The control box of a pallet car is a 2 mm sheet-steel tub, 210 x 470 mm outside, and too thin to hold its lid's screws. This part goes inside the tub's mouth, 2 mm below the top edge, to take eight M5 lid screws and a foam gasket 12 mm wide and 3 mm thick. The screws stand in two rows 190 mm apart, four to a row at 150 mm pitch, centred on the box. A mounting rail 430 mm long and devices 142 mm wide must still go in from above. The closed box has to reach IP54, and the lid comes off for each service. The need is 60 a year.

The tub's mouth is 206 x 466 inside, and the rim fills it as one closed frame, so the gasket has no joint to bridge.

It is 16 wide all round. The screws then lie on its centre line, and the 12 mm gasket has 2 mm of steel on either side. The opening left is 174 x 434, which passes the 430 mounting rail and the devices.

I cut it from 4 mm S235. That gives an M5 screw five turns of thread, where the tub's own 2 mm would give two and a half.

Because the rim lies 2 below the edge, the lid comes down on the tub's walls and squeezes the 3 mm foam to 2, whatever the screws are tightened to. The threads are tapped after the rim is welded in, so that heat and spatter can't spoil them.

The model, in CadQuery:

```python
"""Box rim."""

import cadquery as cq

BOX_W = 210
BOX_L = 470
SHEET_T = 2
RIM_W = 16
RIM_T = 4
LID_EDGE = 10
LID_SCREWS = (BOX_W - 2 * LID_EDGE, (BOX_L - 2 * LID_EDGE) / 3, 2, 4)  # pitches and counts

opening = (
    cq.Workplane("XY")
    .rect(BOX_W - 2 * (SHEET_T + RIM_W), BOX_L - 2 * (SHEET_T + RIM_W))
    .extrude(RIM_T)
    .edges("|Z")
    .fillet(3)
)

rim = (
    cq.Workplane("XY")
    .rect(BOX_W - 2 * SHEET_T, BOX_L - 2 * SHEET_T)
    .extrude(RIM_T)
    .cut(opening)
    .faces(">Z")
    .workplane(origin=(0, 0, RIM_T))
    .rarray(*LID_SCREWS)
    .hole(5)  # M5
)

result = rim
```
